The last compound gear of a micro servo turns on a greased 0.8 mm steel pin and takes about 30 N mm at stall, in damp air. From the end of a 1.49 mm radius pinion that it stands on, at height 0, a 10-tooth pinion of module 0.25, tip radius 1.61 mm, drives it up to 2.0 mm, and a 20-tooth output wheel of module 0.3, tip radius 3.34 mm, is driven by it from 2.0 to 5.4 mm and bears 59 N mm; both share one axis 4.5 mm away, on which a wheel of tip radius 3.49 mm also turns, 0.15 mm below height 0. The ratios are 2.5 and 2.2 with 25 degree teeth, a fixed roof lies at 5.4 mm with a bore about 3.75 mm across below it, and we need 500,000 a year.

Its pinion carries the heaviest teeth in the servo: 59 / 3.1 = 19 N. So the pinion has 9 teeth of module 0.3 and is 3.45 mm long, which shares 3.3 mm of face with the output wheel. It is 3.48 mm across the tips and still clears the bore around it. I estimate 44 MPa at the roots, where acetal yields at 65, and want that tested. The rim over the 0.82 mm bore is 0.67 mm, as thick as the teeth are high.

The wheel has 25 teeth and is 1.85 mm thick. It stops 0.15 mm under the output wheel, which overlaps it. The whole gear is 5.3 mm tall and has 0.1 mm of end play.

It is moulded in acetal, through three pin gates in the lower face. Their wells begin 1.5 mm from the axis, just outside the pinion end that it stands on, so the stubs never rub there. The wheel on the next axis does pass under them, with 0.15 mm to spare, so the wells are 0.2 mm deep and the stubs must end inside them.

The model, in CadQuery:

```python
"""Gear 4. Its pinion stands up into the bore under the fixed roof."""

import math
import cadquery as cq

LEAD_IN = 0.1
DECK_TOP = 11.8
TURRET_CEILING = 19.2
MESHES = [(0.15, 11, 31, 0.4), (0.15, 10, 45, 0.4), (0.25, 9, 26, 0.6), (0.25, 10, 25, 0.55), (0.3, 9, 20, 0.45)]
CENTRES = [3.15, 4.15, 4.5, 4.5, 4.5]  # one mould insert forms the seats of all four axes, and holds these to 0.02
CENTRE_PLAY = 0.02  # by which each pair stands further apart than its tight mesh
PRESSURE_ANGLE = 25  # for broad roots
PINION_ADDENDA, WHEEL_ADDENDA, ROOT_CLEARANCE = [0.95, 0.92, 0.85, 0.9, 0.85], [1.2, 1.25, 1.1, 1.05, 1.12], 0.2
BORE_PLAY = 0.02  # bores are formed on ground core pins, and run greased on ground shafts
END_PLAY = 0.1
GEAR_GAP = 0.15
GATES, GATE_WELL_D, GATE_WELL_DEPTH, GATE_WELL_DRAFT = 3, 1, 0.2, 10
GATE_RING_R = 2


def involute(angle):
    return math.tan(angle) - angle


def wheel_shift(mesh):
    """The profile shift at which that wheel would mesh without backlash, CENTRE_PLAY nearer to its pinion."""
    module, small, large, shift = MESHES[mesh]
    alpha, mean = math.radians(PRESSURE_ANGLE), (small + large) / 2
    working = math.acos(module * mean * math.cos(alpha) / (CENTRES[mesh] - CENTRE_PLAY))
    return mean * (involute(working) - involute(alpha)) / math.tan(alpha) - shift


PINION_TIPS = [module * (teeth / 2 + shift + PINION_ADDENDA[mesh]) for mesh, (module, teeth, _, shift) in enumerate(MESHES)]
WHEEL_TIPS = [module * (teeth / 2 + wheel_shift(mesh) + WHEEL_ADDENDA[mesh]) for mesh, (module, _, teeth, _) in enumerate(MESHES)]
MAIN_PIN_D = 0.8
FACE_WIDTHS = [0.8, 0.7, 0.9, 1.85, 3.4]
PAD_HEIGHT = 0.1  # of the thrust pads on which the gears stand
WHEEL_2_Z = DECK_TOP + PAD_HEIGHT
WHEEL_3_Z = WHEEL_2_Z + FACE_WIDTHS[1] + GEAR_GAP
WHEEL_4_Z = WHEEL_3_Z + FACE_WIDTHS[2] + GEAR_GAP


def toothed(z, module, teeth, shift, tip, working, tooth_at):
    """An involute spur outline at height z between the radii working and tip, with rounded roots, and the middle of one tooth at the angle tooth_at."""
    alpha = math.radians(PRESSURE_ANGLE)
    base = module * teeth / 2 * math.cos(alpha)
    root, start = working - ROOT_CLEARANCE * module, max(base, working)
    middle = (start + tip) / 2

    def half_tooth(r):
        thickness = math.pi / 2 + 2 * shift * math.tan(alpha)
        return math.degrees(thickness / teeth + involute(alpha) - involute(math.acos(min(base / r, 1))))

    def point(r, angle):
        return r * math.cos(math.radians(angle)), r * math.sin(math.radians(angle))

    pitch = 360 / teeth
    outline = cq.Workplane("XY", origin=(0, 0, z)).moveTo(*point(working, tooth_at - half_tooth(working)))
    for k in range(teeth):
        at = tooth_at + k * pitch
        if start > working:
            outline = outline.lineTo(*point(start, at - half_tooth(start)))
        outline = (
            outline.threePointArc(point(middle, at - half_tooth(middle)), point(tip, at - half_tooth(tip)))
            .threePointArc(point(tip, at), point(tip, at + half_tooth(tip)))
            .threePointArc(point(middle, at + half_tooth(middle)), point(start, at + half_tooth(start)))
        )
        if start > working:
            outline = outline.lineTo(*point(working, at + half_tooth(working)))
        outline = outline.threePointArc(point(root, at + pitch / 2), point(working, at + pitch - half_tooth(working)))
    return outline.close()


def pinion(mesh, z):
    """The pinion of that mesh, with a tooth toward its wheel."""
    module, teeth, _, shift = MESHES[mesh]
    return toothed(z, module, teeth, shift, PINION_TIPS[mesh], CENTRES[mesh] - CENTRE_PLAY - WHEEL_TIPS[mesh], 0)


def wheel(mesh, z):
    """The wheel of that mesh, with a gap toward its pinion."""
    module, _, teeth, _ = MESHES[mesh]
    return toothed(z, module, teeth, wheel_shift(mesh), WHEEL_TIPS[mesh], CENTRES[mesh] - CENTRE_PLAY - PINION_TIPS[mesh], 180 / teeth)


def turned(points):
    """The ring or plug whose half section has these corners (radius, height)."""
    return cq.Workplane("XZ").polyline(points).close().revolve(360, (0, 0, 0), (0, 1, 0))


def tooth_chamfer(mesh, tip, z):
    """The ring that takes the corners off those teeth where they end at height z, facing up."""
    module = MESHES[mesh][0]
    return turned([(tip - module, z), (tip + module, z - module), (tip + module, z)])


def bore(d, depth, lead_in=LEAD_IN):
    """The room of a hole that rises from z = 0, with a lead-in at its mouth."""
    return turned([(0, 0), (d / 2 + lead_in, 0), (d / 2, lead_in), (d / 2, depth), (0, depth)])


mesh = 3
height = TURRET_CEILING - END_PLAY - WHEEL_4_Z
shaft_d = MAIN_PIN_D

gate_wells = (
    cq.Workplane("XY")
    .polarArray(GATE_RING_R, 0, 360, GATES)
    .circle(GATE_WELL_D / 2)
    .extrude(GATE_WELL_DEPTH, taper=GATE_WELL_DRAFT)
)

result = (
    wheel(mesh, 0)
    .extrude(FACE_WIDTHS[mesh])
    .union(pinion(mesh + 1, FACE_WIDTHS[mesh]).extrude(height - FACE_WIDTHS[mesh]))
    .cut(bore(shaft_d + BORE_PLAY, height, 2 * LEAD_IN))
    .cut(tooth_chamfer(mesh + 1, PINION_TIPS[mesh + 1], height))
    .cut(gate_wells)
)
```
